Eight valves at the front of a vacuum table draw from one common chamber, and this is its body. Datum: middle of its length, on the valves' centre line.

- Two steel end plates, 1070 mm apart, are welded on and close it.
- Eight threaded sockets, 32 mm across, are welded on top at 125 mm pitch, symmetrical about the middle. The valves have a 19 mm bore.
- One outlet pipe, 48.3 mm outside and 41.9 mm inside, is welded to the rear face 460 mm right of the middle, level with the chamber's centre.
- Room: 43 mm in front of the centre line, 100 mm behind it, 96 mm below the sockets' feet.
- Vacuum 0.8 bar. All joints must be airtight.
- 100 a year.

Flat faces make the welding simple: sockets stand square on top, the pipe meets a rear that is flat across its bore, and flat plates close the ends. So I take square tube, 60 x 60 x 6 mm in S235, sawn to 1070 mm.

Its bore is 48 x 48 mm, about 2300 mm². Eight open valves have 8 x 284 = 2270 mm², so the outlet, and not the chamber, is the narrowest place.

The vacuum is no load for it: 0.08 x 48² / (2 x 6²) = 2.6 MPa in a wall. The 6 mm are there for the fillet welds, which have to be tight all round without burning through.

Each socket gets a 22 mm hole beneath it, wider than the valve's bore and well inside the socket's foot. The outlet hole is 40 mm, just under the pipe's bore, so a small error in placing the pipe leaves no gap.

The part in CadQuery (millimetres):

```python
"""Manifold."""

import cadquery as cq


def row(first, pitch, count):
    return [first + k * pitch for k in range(count)]


def centred(pitch, count):
    return row(-pitch * (count - 1) / 2, pitch, count)


SHEET = 2
CHEEK_T = 8
BOX_W = 1090
VALVE_X = centred(125, 8)
MANIFOLD, MANIFOLD_WALL, MANIFOLD_PORT = 60, 6, 22
MANIFOLD_L = BOX_W - 2 * SHEET - 2 * CHEEK_T
SPIGOT_PORT = 40
SPIGOT_X = 460  # the outlet pipe's axis, to the right of the middle


def tube_radius(wall):
    return 1.5 * wall


def tube(w, h, wall, length):
    """EN 10210 hollow section."""
    outer = cq.Workplane("XY").box(length, w, h).edges("|X").fillet(tube_radius(wall))
    bore = (
        cq.Workplane("XY")
        .box(length, w - 2 * wall, h - 2 * wall)
        .edges("|X")
        .fillet(tube_radius(wall) - wall)
    )
    return outer.cut(bore)


valve_ports = (
    cq.Workplane("XY", origin=(0, 0, MANIFOLD / 2))
    .pushPoints([(x, 0) for x in VALVE_X])
    .circle(MANIFOLD_PORT / 2)
    .extrude(-MANIFOLD_WALL)
)
spigot_port = (
    cq.Workplane("XZ", origin=(SPIGOT_X, MANIFOLD / 2, 0))
    .circle(SPIGOT_PORT / 2)
    .extrude(MANIFOLD_WALL)
)

manifold = (
    tube(MANIFOLD, MANIFOLD, MANIFOLD_WALL, MANIFOLD_L)
    .cut(valve_ports)
    .cut(spigot_port)
)

result = manifold
```
